- Hangs a 1.6 kg line scanner under the shoulder of a ceiling-hung robot. The scanner finds the work before welding.
- Robot and scanner offer flat faces in one upright plane.
- Datum: the first of two M6 threads in the robot, the second 50 mm to its right.
- Two M6 threads in the scanner: 20 and 90 mm to the right, 115 mm down.
- A motor comes down to 40 mm above the datum.
- For hard stops take five times the scanner's weight, 78 N, square to the plane and 125 mm below the datum.
- The scanner must keep its aim. Spatter and dust. 60 a year.

With both faces in one plane, no bend is needed: a flat plate across them holds the scanner as true to that plane as the faces are. Within the plane, the play of the screws in their holes lets it turn by up to 1.2°, so its aim is calibrated once they are tight.

I cut it by laser from 6 mm S355. It is 76 mm wide at its upper end and grows to 123 mm at the scanner, because the lower holes are farther apart. It ends 14 mm above the robot's threads, well below the motor.

The weakest section runs through the upper holes, about 70 mm of steel. There 78 N × 125 mm / (70 × 6² / 6) gives 23 MPa, far below the steel's yield at 355 MPa, so the plate springs back after a hard stop. Four 6.6 mm holes take M6 screws, corners are rounded to 8 mm, and powder coat protects the steel.

CAD program (build123d, mm):

```python
"""Scanner plate. x runs to the right and z down; the datum is at x = 105, z = 580, and the faces of robot and scanner lie on y = 0."""

from functools import cache
from build123d import *

strap_t = 6
scanner_holes, scanner_plate_holes = [(x, 695) for x in (125, 195)], [(x, 580) for x in (105, 155)]
CLEAR = {3: 3.4, 4: 4.5, 5: 5.5, 6: 6.6, 8: 9, 10: 11, 12: 13.5, 16: 17.5, 20: 22}
ADD = Mode.ADD
CUT = Mode.SUBTRACT
XY = Plane.XY
XZ = Plane.XZ


def prism(points, z0, z1, plane=XY, mode=ADD, r=0):
    """An outline, extruded; r rounds all its corners, a third number in a point that corner."""
    with BuildSketch(plane.offset(z0)) as s:
        Polygon(*[p[:2] for p in points], align=None)
        for p in points:
            if len(p) > 2 or r:
                fillet(s.vertices().sort_by_distance((*p[:2], 0))[0], p[2] if len(p) > 2 else r)
    extrude(s.sketch, z1 - z0, dir=plane.z_dir, mode=mode)


def rods(points, d, z0, z1, plane=XY, mode=ADD):
    with Locations(*[plane.location * Pos(*p, (z0 + z1) / 2) for p in points]):
        Cylinder(d / 2, z1 - z0, mode=mode)


def drill(points, d, depth, plane=XY):
    rods(points, d, -depth, 0, plane, CUT)


@cache
def make_scanner_plate():
    with BuildPart() as p:
        prism([(92, 566), (168, 566), (215, 660), (215, 715), (92, 715)], -strap_t, 0, XZ, r=8)
        drill(scanner_holes + scanner_plate_holes, CLEAR[6], strap_t, XZ)
    return p.part


result = make_scanner_plate()
```
